Every one of the 120 fire robots built in a year must show its name and data on the left of the water cannon's body, readable from beside it. The body is a level cylinder of 45 mm radius, straight for 114 mm; measured up from the horizontal on the left, a boss below and a pad above leave free the arc from 23 to 64 degrees. Spray, heat from a fire and scrubbing must not take it off or make it unreadable.

A label on this body has to survive heat and brushing, so I use metal: 5052 sheet, 0.5 mm thick. It is laser-cut and rolled to the body's 45 mm radius, so it lies flat on the cylinder and its edges do not spring up. A blank plate would show neither name nor data, so four lines of text are engraved 0.1 mm deep while the sheet is still flat; that leaves 0.4 mm of metal under the letters, and a brush does not wipe them off. They give the name, the voltage and protection class, the inlet's thread and the highest water pressure. The capitals are about 4 mm tall; from 1.5 m, a good eye needs 2.2 mm. Bare letters hardly show in bare metal, so after rolling they are filled with a black silicone enamel rated for 200 °C.

It covers 25 to 62 degrees, which keeps 2 degrees clear of the boss and of the pad. That is 45 × 0.646 = 29 mm of arc. With a length of 54 mm it is wider than tall, which suits lines of text. Its face looks up and to the side, toward someone standing next to the robot.

The plate is bonded, with a silicone adhesive rated for 200 °C, because many common glues and tapes soften near 100 °C. Screws would need holes in a wall that holds water under pressure, and at 0.5 mm there is little edge for a brush to catch.

CAD program (build123d, mm):

```python
"""Name plate. z is the body's axis and points to the robot's nose, x points to its left and y up; z = 0 is the centre of the ball joint at the body's front.
The plate is drawn from 0 to 37 degrees: turned 25 degrees about z, from x toward y, it lies in its place."""

from math import dist, sqrt
from build123d import *

BODY_R = 45
NAME_PLATE = (-97, 54, 25, 62, 0.5)  # middle, length, from and to in degrees, thickness
TEXT = ("FIRE ROBOT", "48 V  IP67", "INLET G 2 1/2", "MAX 10 BAR")
TEXT_SIZE, TEXT_DEPTH = 6, 0.1  # the capitals are about 4 mm tall; engraved in the flat sheet, and filled with black enamel after rolling


def outline(points):
    """A face through the points. A third number is the radius of the arc that leads to that point, counter-clockwise if positive."""
    edges = []
    for a, b in zip(points[-1:] + points, points):
        chord = dist(a[:2], b[:2])
        if chord > 1e-6 and len(b) == 2:
            edges.append(Edge.make_line(a[:2], b))
        elif chord > 1e-6:
            bulge = (abs(b[2]) - sqrt(max(b[2] ** 2 - chord ** 2 / 4, 0))) / chord * (1 if b[2] > 0 else -1)
            crown = ((a[0] + b[0]) / 2 + bulge * (b[1] - a[1]), (a[1] + b[1]) / 2 - bulge * (b[0] - a[0]))
            edges.append(Edge.make_three_point_arc(a[:2], crown, b[:2]))
    face = Face(Wire(edges))
    return face if face.normal_at().Z > 0 else -face


def backward(points):
    arcs = [p[2:] for p in points[1:]] + [()]
    return [(*p[:2], *(-r for r in arc)) for p, arc in zip(points, arcs)][::-1]


def half_section(outside, inside=None):
    """Half of a round piece, from its outer and inner lines of (radius, z)."""
    return Plane.XZ * outline(outside + backward(inside or [(0, outside[0][1]), (0, outside[-1][1])]))


def band(r0, r1, z0, z1):
    return half_section([(r1, z0), (r1, z1)], [(r0, z0), (r0, z1)])


middle, long, start, end, thickness = NAME_PLATE
pitch = (end - start) / len(TEXT)
line_at = Plane((BODY_R, 0, middle), x_dir=(0, 0, -1), z_dir=(1, 0, 0)).location  # seen from the robot's left, the text runs from the nose aft
glyphs = [glyph for k, line in enumerate(TEXT[::-1]) for glyph in (Rot(0, 0, (k + 0.5) * pitch) * line_at * Text(line, TEXT_SIZE)).faces()]
with BuildPart() as letters:
    extrude(glyphs, 1, both=True)
    revolve(band(0, BODY_R + thickness - TEXT_DEPTH, middle - long / 2, middle + long / 2), Axis.Z, mode=Mode.SUBTRACT)  # the engraving's floor follows the curve
with BuildPart() as plate:
    revolve(band(BODY_R, BODY_R + thickness, middle - long / 2, middle + long / 2), Axis.Z, end - start)
    add(letters.part, mode=Mode.SUBTRACT)

result = plate.part
```
